- Task: hold a rubber cable seal down in the side outlet of a plastic motor cover.
- Datum: centre of the outlet's flat face, which is 26 x 12 mm with 3 mm corners.
- The seal's shoulder, 9 mm across, stands 0.5 mm proud of the face and must be pressed flush.
- The seal's neck, 7.4 mm across, passes out through the centre with the 6 mm cable.
- The cover has two 2 mm pilot holes, 6.1 mm deep, 9 mm each side of the centre along the length, for 2.5 mm thread-forming screws.
- Room: nothing may overhang the face; up to 2.5 mm thick.
- Exposed to splashes and dust, 40 C.
- 20,000 a year.

Rubber pushes at the centre while the screws hold 9 mm away, so the plate must not bow. Steel does this in thin sheet where a plastic plate would need more height. DC01 blanks cleanly, and paint keeps it from rusting.

The outline repeats the outlet's face, 26 x 12 mm with 3 mm corners, so no edge stands out to catch. The centre hole is 7.4 mm and takes the seal's neck. That leaves 0.8 mm of plate all round to press on the shoulder.

Beside this hole only 2.3 mm remains to each long edge. A blanked web should be at least 1.5 thicknesses wide, which limits the sheet to about 1.5 mm; I use 1.52. The screw holes are 2.8 mm, which gives the 2.5 mm screws 0.15 mm of play all round.

CAD program (CadQuery, mm):

```python
"""Cable plate."""

import cadquery as cq

OUTLET_W = 26
OUTLET_L = 12
OUTLET_R = 3
OUTLET_PITCH = 18
PLATE_T = 1.52
PLATE_HOLE = 2.8
GROMMET_NECK = 7.4

plate = (
    cq.Workplane("XY")
    .rect(OUTLET_L, OUTLET_W)
    .extrude(PLATE_T)
    .edges("|Z")
    .fillet(OUTLET_R)
    .cut(cq.Workplane("XY").circle(GROMMET_NECK / 2).extrude(PLATE_T))
    .cut(
        cq.Workplane("XY")
        .rarray(1, OUTLET_PITCH, 1, 2)
        .circle(PLATE_HOLE / 2)
        .extrude(PLATE_T)
    )
)

result = plate
```
